- Lets a thin steel line of 1.0 mm outside diameter be held in a standard fitting for 1/16 inch (1.6 mm) tube.
- The port is 11 mm deep from its mouth, with a 1.65 mm pilot at the bottom. The fitting's ferrule grips the tube inside the port, and its screw head ends 5 mm outside the mouth.
- Liquid at up to 410 bar; solvents and salt buffers.
- One of the lines flexes with a moving needle, thousands of times. It is hard-drawn, and heat would soften it.
- 3,600 a year.

The outside is 1.6 mm and the bore 1.02 mm, so the line slides in with 0.01 mm all round: close enough for a fine weld at the tip, and for the ferrule to squeeze the 0.29 mm wall onto the line. Precision tube in 316 can be ordered with that bore, which leaves only cutting to length and breaking one mouth.

The length decides how the line lives. At 18 mm the sleeve reaches from the port's floor to 7 mm outside its mouth, 2 mm past the screw head. The weld then sits at the flush inner tip, deep in the port where nothing bends, and the line leaves the far end still hard-drawn. That mouth is opened by 0.1 mm a side, so a flexing line does not work against a sharp edge.

CAD program (CadQuery, mm):

```python
"""Coil sleeve. Brings the ends of the 1 mm lines (restrictor, seal pack feed, sample loop) up to 1/16 inch for the fittings. It is welded at the flush tips, inside the port, where nothing bends; the line leaves its broken mouth hard-drawn."""

import cadquery as cq

TUBE = 1.6  # 1/16 inch capillary
END_WALL, END_PLAY, END_MOUTH, END_LONG = 0.3, 0.02, 0.1, 18  # sleeves of precision tube 1.6 x 0.3, ordered with its bore 0.01 to 0.03 over the line
END_BORE = TUBE - 2 * END_WALL + END_PLAY


sleeve = (
    cq.Workplane("XY")
    .circle(TUBE / 2)
    .circle(END_BORE / 2)
    .extrude(END_LONG)
    .faces(">Z")
    .edges(cq.selectors.RadiusNthSelector(0))
    .chamfer(END_MOUTH)
)

result = sleeve
```
